- Stiffens the edge of a thin domed lid on a drone, so that its seal closes evenly all round although the lid is held only at front and back.
- Datum: centre of its underside; y to the tail, z up.
- Dome: polycarbonate, 1.3 mm, with a spherical inner face of radius 196.7 mm centred at z = -132.4.
- Seal: soft foam, 5 mm wide, pressing up on the underside with 45 N in all. It follows a round hatch of 268 mm with a flat at y = 126, and lies from 1.25 to 6.25 mm outside that edge.
- Hinge arm: bears on the underside, with M3 countersunk screws from below at (±15, 138.5).
- Two 2 mm cords that stop the open lid are knotted on top at (±104, -76).
- With the lid shut, battery packs and their straps stand up through the hatch, to x = ±80, y = ±97 and z = 6.
- Outdoors, in rain. 100 a year.

A bare polycarbonate edge would wave between latch and hinge and leave the foam loose. I back it with a flat ring of 3 mm 6061, routed from plate and left bare, since 6061 stands rain.

The inner edge follows the hatch, so the ring closes round the packs without touching them, and the underside covers the whole width of the foam. The outer radius is 144.9 mm at the bottom. Above a 0.5 mm land it is bevelled at 45 degrees, close to the dome's slope there, which gives the glue a face instead of a line.

The cords come inside the hatch's edge, so two ears, 14 mm wide, reach in to them, each with a 2.9 mm hole. They stay clear of the packs. With the lid open each taut cord bends some 70 degrees over its hole's lower edge, and a sharp edge could chafe it through, so both edges are rounded to 1 mm. Between them 1 mm of the plain hole is left, too narrow for the knot. The hinge's screws go into threads tapped through the ring: 3 mm gives six turns of M3, so these screws need no nuts under the dome.

The model, in build123d:

```python
"""Lid ring. Holds the dome's edge flat, and takes the hinge's pull."""

import math
from build123d import *

BOND = 0.1  # glue gap
RIM_Z = 50
HATCH_D, HATCH_BACK = 268, 126  # round, with a flat under the hinge
LID_R = 198
LID_TOP = 121
LID_T = 1.3
LID_CENTRE_Z = LID_TOP - LID_R
RING_T, RING_LAND = 3, 0.5
HINGE_Y, HINGE_REACH, HINGE_T, HINGE_PLAY = 164, 30, 5, 0.4  # the pin's y, the arm's reach before it, the arm's thickness and the gap under it
HINGE_BAR_W = 9
HINGE_BODY_SCREWS, HINGE_LID_SCREWS = (27, 16), (30, HINGE_REACH - HINGE_BAR_W / 2)  # pitch, and how far before the pin
STAY_EAR_W = 14
STAY_EDGE_R = 1  # on both edges of the stays' holes, so that they don't chafe the cords
STAY_X = 104
STAY_LID_Y = -76
RING_Z = RIM_Z + HINGE_T + HINGE_PLAY
CLEAR = {2: 2.4, 2.5: 2.9, 3: 3.4, 4: 4.3}  # clearance holes for screws
HINGE_BODY_HOLES, HINGE_LID_HOLES = ([(side * pitch / 2, HINGE_Y - before) for side in (-1, 1)] for pitch, before in (HINGE_BODY_SCREWS, HINGE_LID_SCREWS))


def turned(outline):
    """A solid of revolution about z from its outline of (radius, z)."""
    with BuildPart() as part:
        with BuildSketch(Plane.XZ):
            Polygon(*outline, align=None)
        revolve()
    return part.part


def hatch(grow=0):
    with BuildSketch() as opening:
        Circle(HATCH_D / 2 + grow)
        with Locations((0, HATCH_BACK + grow)):
            Rectangle(HATCH_D, HATCH_D, align=(Align.CENTER, Align.MIN), mode=Mode.SUBTRACT)
        fillet(opening.vertices().group_by(Axis.Y)[-1], 20 + grow)
    return opening.sketch


RING_R = round(math.sqrt((LID_R - LID_T - BOND / 2) ** 2 - (RING_Z + RING_LAND - LID_CENTRE_Z) ** 2), 1)
RING_BEVEL = RING_T - RING_LAND
STAY_HOLES = [Vector(side * STAY_X, STAY_LID_Y) for side in (-1, 1)]


def ring_opening():
    """The hatch, less two ears for the stays."""
    plain = hatch()
    with BuildSketch() as opening:
        add(plain)
        for at in STAY_HOLES:
            SlotCenterPoint(at * 1.2, at, STAY_EAR_W, mode=Mode.SUBTRACT)
        fillet([v for v in opening.vertices() if v.Y < 0 and abs(Vector(v).length - HATCH_D / 2) < 1e-3 and abs(abs(v.X) - STAY_X) < STAY_EAR_W], 3)
    return opening.sketch


opening = ring_opening()
blank = turned([(0, 0), (RING_R, 0), (RING_R, RING_LAND), (RING_R - RING_BEVEL, RING_T), (0, RING_T)])
with BuildPart() as ring:
    add(blank)
    extrude(opening, RING_T, mode=Mode.SUBTRACT)
    with Locations(*STAY_HOLES):
        Hole(CLEAR[2.5] / 2)
    fillet([e for e in ring.edges().filter_by(GeomType.CIRCLE) if abs(e.radius - CLEAR[2.5] / 2) < 1e-3], STAY_EDGE_R)
    with Locations(*HINGE_LID_HOLES):
        Hole(3 / 2)

result = ring.part
```
